- One of two upright brackets that join a scrubber robot's brush deck to its parallel lifting links.
- Datum: upper face of the 6.35 mm steel deck plate, straight below the pins; mm.
- Two 10 mm pins pass level through the bracket, 53.7 and 133.7 above the datum. The links' plastic bushes turn on them as the deck rises.
- The brackets' inner faces stand 100 apart. The flange of each link's bush begins 5.6 outside that face.
- Worst load: the deck strikes a kerb about 20 above the floor while both wheels push with 600 N in all. The datum is 76.4 above the floor.
- Wet and gritty; 2,000 a year.

The kerb sets the load. It lies 110 mm below the lower pin and the pins are 80 mm apart, so the upper pins see 600 × 110 / 80 = 825 N and the lower ones 1,425 N, shared by two brackets. On a 10 mm pin in 4.76 mm plate, 713 N gives 15 MPa of bearing pressure. At the lower pin the bracket is about 60 mm wide, and 33 N m bends it with only some 12 MPa.

So the gauge follows the room and the weld: 4.76 mm of S235 leaves 0.8 mm beside the bush's flange. The plate is laser cut flat and powder coated with the deck.

It tapers from a 78 mm foot, which gives a long weld, to 26 mm at the top, with 10 mm corners. The foot reaches further behind the pins than ahead. Both holes are 10.2 mm, so pins slide through the pair after welding. The holes are plugged for the powder coat, which would take 0.12 to 0.2 mm off them and leave the pins hardly any play.

CAD program (FreeCAD, mm):

```python
"""Deck lug, lying flat: x runs forward from the drive axle, y up from the floor and z through the plate. The brief's datum is at x = 218.66, y = 76.35."""

import math
import FreeCAD as App
import Part
from FreeCAD import Vector

THICK = 6.35
PLATE = 4.76
PLATE_Z = 70
PLATE_TOP = PLATE_Z + THICK
LINK_LONG = 150
LINK_DROP = 20
LINK_X = 70
LINK_ZS = (150, 230)
LINK_REACH = math.sqrt(LINK_LONG**2 - LINK_DROP**2)
PIN_HOLE = 10.2
FAR = 1200


def deck_pin_spots():
    return [(LINK_X + LINK_REACH, z - LINK_DROP) for z in LINK_ZS]


(x, low), (_, high) = deck_pin_spots()
points = [(x - 50, PLATE_TOP - 10), (x + 32, PLATE_TOP - 10), (x + 13, high + 15), (x - 13, high + 15)]
outline = Part.makePolygon([Vector(px, py, 0) for px, py in points + points[:1]])
lug = Part.Face(outline).extrude(Vector(0, 0, PLATE))

# Round the two top corners, through the plate
top_corners = [e for e in lug.Edges if e.CenterOfMass.y > high and abs(e.CenterOfMass.z - PLATE / 2) < 1e-3]
lug = lug.makeFillet(10, top_corners)

# Trim the foot level with the top of the deck plate
lug = lug.cut(Part.makeBox(FAR, PLATE_TOP, PLATE))

for px, py in deck_pin_spots():
    lug = lug.cut(Part.makeCylinder(PIN_HOLE / 2, PLATE + 2, Vector(px, py, -1)))

result = lug
Part.show(result)
```
